Where a coil of 0.71 mm wire crosses the end of a stator tooth, it needs insulation to lie on and walls to hold it, at up to 155 °C; with both ends of twelve teeth this comes to 24,000 pieces a year. Measured from the axis along the 7.5 mm wide tooth, the coil's space runs from the shoe at 28.2 mm to the yoke at 41.2 mm, a 2 mm locating hole lies at 42.5 mm, and a wedge slides past up to 28.95 mm; a 2.5 mm high film stands beside the tooth. The coil builds up 2.5 mm at its inner end and 5.7 mm at its outer end, a circuit board rests 10 mm above the stack, the next tooth is 30 degrees away with a 2.4 mm needle lane between, and everything must stay between radii 26.5 and 45.5 mm, and within 44 mm from 4 mm above the stack upward.

PPS with 40% glass stays stiff at 155 °C and fills thin walls, and 24,000 pieces a year suit a two-plate mould. It parts on the face that lies on the stack, so saddle and walls draw one way, the walls with 0.5 degrees of draft.

The saddle is as wide as the tooth and 3.5 mm high, with 1 mm rounded edges for the wire. The film fits beside it. Both walls are 10 mm high: they hold the coil, whose top comes to 9.2 mm, and carry the board.

The inner wall is 1.1 mm thick and 12 mm wide, which just keeps the needle's 2.4 mm lane to its neighbour. A 6 mm wide stop on it holds the wire back at 29.05 mm, 0.1 mm clear of the wedge. The outer wall is 1.5 mm by 17 mm. Behind it a foot reaches out to 44.5 mm and steadies it against the coil's push. A 1.8 mm peg locates the piece.

CAD program (CadQuery, mm):

```python
"""Tooth insulator."""

import cadquery as cq

TOOTH_W = 7.5
SHOE_X = 28.2
YOKE_X = 41.2
PEG_R = 42.5
PEG_D = 1.8
PEG_L = 2.5
LINER_T = 0.25
WEDGE_T = 0.5
SADDLE_H, SADDLE_CORNER, WALL_H, COIL_STOP_W = 3.5, 1, 10, 6
INNER_WALL, OUTER_WALL = (1.1, 12), (1.5, 17)     # thick, wide
FOOT_W, FOOT_X, DRAFT = 5, 44.5, 0.5
COIL_FROM = SHOE_X + LINER_T + WEDGE_T + 0.1

# Saddle and walls for one end of a coil, pegged to the stack; a stop on the inner wall keeps the wire out of the wedge's way
saddle = (
    cq.Workplane("XY", origin=(SHOE_X - 0.5, 0, 0))
    .box(YOKE_X - SHOE_X + 1, TOOTH_W, SADDLE_H, centered=(False, True, False))
    .edges("|X and >Z")
    .fillet(SADDLE_CORNER)
)
inner_wall = (
    cq.Workplane("XY")
    .polyline([
        (SHOE_X - INNER_WALL[0], -INNER_WALL[1] / 2),
        (SHOE_X, -INNER_WALL[1] / 2),
        (SHOE_X, -COIL_STOP_W / 2),
        (COIL_FROM, -COIL_STOP_W / 2),
        (COIL_FROM, COIL_STOP_W / 2),
        (SHOE_X, COIL_STOP_W / 2),
        (SHOE_X, INNER_WALL[1] / 2),
        (SHOE_X - INNER_WALL[0], INNER_WALL[1] / 2),
    ])
    .close()
    .extrude(WALL_H, taper=DRAFT)
)
outer_wall = (
    cq.Workplane("XY")
    .center(YOKE_X + OUTER_WALL[0] / 2, 0)
    .rect(*OUTER_WALL)
    .extrude(WALL_H, taper=DRAFT)
)
foot = (
    cq.Workplane("XY")
    .center((YOKE_X + 0.5 + FOOT_X) / 2, 0)
    .rect(FOOT_X - YOKE_X - 0.5, FOOT_W)
    .extrude(OUTER_WALL[0], taper=DRAFT)
)
peg = cq.Workplane("XY").center(PEG_R, 0).circle(PEG_D / 2).extrude(-PEG_L)

insulator = (
    saddle.union(inner_wall)
    .union(outer_wall)
    .union(foot)
    .union(peg)
    .faces("<Z")
    .edges()
    .chamfer(0.3)
)

result = insulator
```
